Each battery cable of a selector switch bolts to one of these, and the other end of the same part is the fixed contact inside. 200,000 a year, 200 A continuous.

Datum: the rear face of the insulating plate it passes through, which is 3 mm thick. Inside, a hexagon pocket, 13.2 mm across flats, starts at the plate's inner face. A sliding contact foot with a 2.5 mm flat runs in a plane 7 mm from the datum. It comes to rest 2.6 mm off the stud's centre and must ride on and off smoothly.

Outside go a thin M8 nut (5 mm), which fixes the stud, then lugs 7 mm thick together, a 2 mm spring washer and a 6.8 mm nut tightened to 7 N·m. A cover lies 22 mm behind the datum. No plastic may be squeezed in the cable joint, since it would creep and loosen. The air is damp.

Carrying current and being a contact both call for copper, tinned against the damp. Cold heading with a rolled thread suits 200,000 a year and hardens the metal. At 7 N·m an M8 thread pulls about 7 / (0.2 x 0.008) = 4,400 N, or about 140 MPa even in the stud's narrowest 32 mm².

The outside stack is 5 + 7 + 2 + 6.8 = 20.8 mm, so the stud reaches 21.5 mm, just short of the cover.

A 10.5 mm shoulder fills the plate's thickness. The thin nut seats on this copper, not on plastic. A relief of 6.4 mm, one pitch long, lets the nut run right up to it and still leaves 32 mm² for the current.

The head is a hexagon, 13 mm across flats and 4 mm high, which the pocket keeps from turning. Its round face is 10 mm across, so the foot's flat lies wholly on it, and the sloped edge leads the foot on and off.

The model, in FreeCAD:

```python
"""Terminal stud. The face of its head is a battery's fixed contact."""

from math import cos, pi, sin, sqrt

import FreeCAD as App
import Part
from FreeCAD import Vector

CLOSE = 0.1
STUD_D, STUD_PITCH, STUD_L, STUD_TIP = 8, 1.25, 21.5, 0.8  # M8, 7 N m; each takes two tube lugs of 50 mm2, 7 mm together
SHOULDER_D = 10.5
NECK_R = 0.2
RELIEF_D = 6.4  # clears the minor diameter of an M8 nut, so that the retaining nut runs up to the shoulder
HEAD_AF = 13
HEAD_H = 4
HEAD_FACE = 10
HEAD_CHAMFER = 1
PLATE_T = 3
HEAD_CORNER = HEAD_AF / sqrt(3)
UPSET_R, STUD_TOP = HEAD_CORNER + CLOSE, PLATE_T + HEAD_H
TERMINAL_CROWN = [(UPSET_R, STUD_TOP - HEAD_CHAMFER), (HEAD_FACE / 2, STUD_TOP), (0, STUD_TOP)]
seat = PLATE_T
crown = TERMINAL_CROWN


def lines(*points):
    return Part.makePolygon([Vector(x, 0, z) for x, z in points]).Edges


def neck(x, z):
    """Fillet between the cylinder of radius x and the face above it at z."""
    k = NECK_R * (1 - sqrt(0.5))
    return Part.Arc(
        Vector(x, 0, z - NECK_R),
        Vector(x + k, 0, z - k),
        Vector(x + NECK_R, 0, z),
    ).toShape()


r, root = STUD_D / 2, RELIEF_D / 2
corners = [Vector(HEAD_CORNER * cos(i * pi / 3), HEAD_CORNER * sin(i * pi / 3), -STUD_L) for i in range(6)]
hexagon = Part.makePolygon(corners + corners[:1])
head = Part.Face(hexagon).extrude(Vector(0, 0, 2 * STUD_L))

profile = Part.Wire(
    lines(
        (0, -STUD_L),
        (r - STUD_TIP, -STUD_L),
        (r, STUD_TIP - STUD_L),
        (r, -STUD_PITCH),
        (root, -STUD_PITCH),
        (root, -NECK_R),
    )
    + [neck(root, 0)]
    + lines((root + NECK_R, 0), (SHOULDER_D / 2, 0), (SHOULDER_D / 2, seat - NECK_R))
    + [neck(SHOULDER_D / 2, seat)]
    + lines((SHOULDER_D / 2 + NECK_R, seat), (UPSET_R, seat), *crown, (0, -STUD_L))
)
result = Part.Face(profile).revolve(Vector(0, 0, 0), Vector(0, 0, 1), 360).common(head)
Part.show(result)
```
